Each of a robot's three belt drives has an idler wheel that turns on two 5 x 11 x 5 ball bearings, and we need the fixed pin inside them, 900 a year. Heights count from the belt side of a 5 mm aluminium web: the bearings stack from 7 to 17, and the belt pulls sideways with up to 110 N at 12. The pin must shift 1.5 mm each way along a slot 5.5 wide and 8.5 long in the web, drawn by a tensioner whose eye is 12.2 in bore and 2.5 thick and lies on the web, and must then lock there without the tensioner's help. The wheel's hub, bored 9.6, begins at 3.

Everything is round, so the pin is turned from free-cutting steel and blackened. An M5 stud goes through the slot and takes a nut behind the web. Tightened to 3 N m it clamps with roughly 3 kN, which gives ample friction against 110 N.

The foot is 12 mm across, so it spans the slot and fits the tensioner's eye. At 2.2 mm thick it stays 0.8 mm short of the turning hub. A relief 3.8 mm in diameter and 2 long lets the foot seat flat.

Above it a 6.8 mm collar touches only the bearing's inner ring and stays clear of the 9.6 hub. The 5 mm seat is 9.6 long for 10 mm of bearings, so that a washer and an M3 screw in its end clamp the rings and not the pin. Ordinary bearings of this size may each be 0.12 mm narrow, and two then measure 9.76, so on a seat of 9.9 the washer would land on the pin and leave the rings 0.14 mm loose. Turned to ±0.1 mm, the seat of 9.6 ends at least 0.06 mm short of the narrowest pair.

The weakest section is the relief, where the nut's pull makes 3,000 N / 11.3 mm² = 265 MPa. Tightening twists it as well, so the torque is to be tested.

CAD program (build123d, mm):

```python
"""Idler pin."""

from functools import cache
from build123d import *

LEAD_IN = 0.4
WEB = 5
BEARING_ID = 5
BEARING_W = 5
BEARING_Z = 12
PIN_ENDS, PIN_FOOT, PIN_COLLAR, PIN_RELIEF, PIN_HOLE = (-7, BEARING_Z + 2 * BEARING_W - 0.4), (12, WEB + 2.2), 6.8, (3.8, 2), 8.5  # two bearings may be 0.24 narrow


def holes(seats, d, depth):
    with Locations(*seats):
        Cylinder(d / 2, depth, align=(Align.CENTER, Align.CENTER, Align.MAX), mode=Mode.SUBTRACT)


def outline(points, plane=Plane.XY):
    """A polygon; a third number rounds that corner."""
    with BuildSketch(plane) as shape:
        Polygon(*[p[:2] for p in points], align=None)
        for p in (p for p in points if len(p) > 2):
            fillet(shape.vertices().sort_by_distance((*p[:2], 0))[0], p[2])
    return shape.sketch


def turned(profile):
    revolve(outline(profile, Plane.XZ), Axis.Z)


@cache
def make_idler_pin():
    """M5 stud, foot, collar for the inner rings, seat with M3 in its end. z = 0 is the web's nut side, 5 below the belt side from which the brief counts."""
    (end, top), (foot, step), (relief, width), seat = PIN_ENDS, PIN_FOOT, PIN_RELIEF, BEARING_ID / 2
    with BuildPart() as p:
        turned([(0, end), (2.5 - LEAD_IN, end), (2.5, end + LEAD_IN), (2.5, WEB - width), (relief / 2, WEB - width), (relief / 2, WEB), (foot / 2, WEB), (foot / 2, step),
                (PIN_COLLAR / 2, step), (PIN_COLLAR / 2, BEARING_Z), (seat, BEARING_Z), (seat, top - LEAD_IN), (seat - LEAD_IN, top), (0, top)])
        holes([(0, 0, top)], 3, PIN_HOLE)
    return p.part


result = make_idler_pin()
```
